Two servos open the bait doors of a boat from a dry space behind the hopper. One piece has to hold both, and lift a satellite receiver with a compass above them. 150 a year; damp air.

Datum: the plane on which the servo flanges rest is x 0, with x aft; y is from the centre line, z from the keel (mm).
- Four pillars come from the front and end at x -3, at y ±58.8, z 162.6 and 207. Each has a 6.03 mm spigot, 2.5 long, to press in, and an M4 screw passes through.
- Servos: bodies 40 x 20, upright, centred at y ±41, z 184. Screw holes 48 x 10 apart, M3. Their outputs face forward through the plane.
- Each servo can stall at 2 N m.
- Receiver: 24 x 32 x 10, taped down flat ahead of the plane, its base at z 245 or higher. Nothing above z 265.

The compass rules out steel, and the servos need threads and a stiff plate. Aluminium 5052, 3 mm thick, bends without cracking and takes the M3 threads. It is cut by laser, bent once, then tapped and reamed in a jig.

The plate is 132 mm wide and runs from z 151 to 214, enough to surround the pillar seats and the servo screws. Its openings are 20.8 x 40.8, 0.4 mm clear of each servo body. At stall the screws, 48 mm apart, share 2 / 0.048 = 42 N as a couple, which is light for M3.

Seats of 6 mm take the pillars' spigots, which are 0.03 mm larger, so the pillars stay on the bracket while it is offered up.

Above the servos the plate narrows to a mast 36 mm wide. At z 251 it bends forward into a shelf reaching 30 mm, which holds the 24 x 32 receiver and keeps it above the servo motors.

The model, in CadQuery:

```python
"""Servo bracket. Its aft face, which takes the servos, lies at x = 0."""

import math
import cadquery as cq

HINGE_Y = 91
HINGE_Z = 154
LEVER_R = 25
LINK_L = 50
LINK_W = 9
CRANK_R, CRANK_Y, CRANK_Z, OVER_CENTRE = 18, 41, 174, 6
PILLAR_D = 10
PILLAR_TOP_Z = 207
PILLAR_SEAT = 6
SERVO_PLATE_T, SERVO_PLATE_W, SERVO_PLATE_Z = 3, 132, (151, 214)
SERVO_BODY, SERVO_HOLES, SERVO_OFFSET = (40, 20), (48, 10), 10  # standard servo
MAST_W, MAST_Z, MAST_REACH = 36, 251, 30  # the shelf of the GPS


def polar(centre, radius, degrees):
    return (centre[0] + radius * math.cos(math.radians(degrees)), centre[1] + radius * math.sin(math.radians(degrees)))


def bearing_of(a, b):
    """The direction from one point to another, in degrees."""
    return math.degrees(math.atan2(b[1] - a[1], b[0] - a[0]))


def elbow(a, near, b, far):
    """The point left of the line a to b that lies near from a and far from b."""
    span = math.dist(a, b)
    return polar(a, near, bearing_of(a, b) + math.degrees(math.acos((near**2 + span**2 - far**2) / (2 * near * span))))


HINGE, CRANK = (HINGE_Y, HINGE_Z), (CRANK_Y, CRANK_Z)
CRANK_PIN = polar(CRANK, CRANK_R, -OVER_CENTRE)
LEVER_PIN = elbow(CRANK_PIN, LINK_L, HINGE, LEVER_R)
STOP_PILLAR = polar(CRANK_PIN, (LINK_W + PILLAR_D) / 2, bearing_of(CRANK_PIN, LEVER_PIN) - 90)  # the link rests on it, past dead centre
PILLARS = [(side * STOP_PILLAR[0], z) for z in (STOP_PILLAR[1], PILLAR_TOP_Z) for side in (-1, 1)]
SERVO_SCREWS = [(side * CRANK_Y + v * SERVO_HOLES[1] / 2, CRANK_Z + SERVO_OFFSET + u * SERVO_HOLES[0] / 2) for side in (-1, 1) for u in (-1, 1) for v in (-1, 1)]
SIDES = (-1, 1)  # port, starboard

low, top = SERVO_PLATE_Z
t = SERVO_PLATE_T

# the bent strip, with an inner radius of its thickness
strip = (
    cq.Workplane("XZ")
    .moveTo(0, low)
    .lineTo(0, MAST_Z - 2 * t)
    .tangentArcPoint((-2 * t, MAST_Z), relative=False)
    .lineTo(-MAST_REACH, MAST_Z)
    .lineTo(-MAST_REACH, MAST_Z - t)
    .lineTo(-2 * t, MAST_Z - t)
    .tangentArcPoint((-t, MAST_Z - 2 * t), relative=False)
    .lineTo(-t, low)
    .close()
    .extrude(SERVO_PLATE_W / 2, both=True)
)

# the outline seen from aft: a wide plate with a narrow mast
half = [(SERVO_PLATE_W / 2, low), (SERVO_PLATE_W / 2, top), (MAST_W / 2, top), (MAST_W / 2, MAST_Z + 1)]
outline = (
    cq.Workplane("YZ")
    .polyline(half + [(-y, z) for y, z in half[::-1]])
    .close()
    .extrude(MAST_REACH, both=True)
    .edges("|X")
    .edges(cq.selectors.BoxSelector((-1, -MAST_W / 2 - 1, top - 1), (1, MAST_W / 2 + 1, top + 1)))
    .fillet(6)
    .edges("|X and (<Y or >Y)")
    .fillet(5)
)

bracket = strip.intersect(outline).edges("|Z and <X").fillet(3)

servo_openings = (
    cq.Workplane("YZ")
    .pushPoints([(side * CRANK_Y, CRANK_Z + SERVO_OFFSET) for side in SIDES])
    .rect(SERVO_BODY[1] + 0.8, SERVO_BODY[0] + 0.8)
    .extrude(-SERVO_PLATE_T)
    .edges("|X")
    .fillet(1)
)
pillar_seats = cq.Workplane("YZ").pushPoints(PILLARS).circle(PILLAR_SEAT / 2).extrude(-SERVO_PLATE_T)
screw_holes = cq.Workplane("YZ").pushPoints(SERVO_SCREWS).circle(1.5).extrude(-SERVO_PLATE_T)

result = bracket.cut(servo_openings).cut(pillar_seats).cut(screw_holes)
```
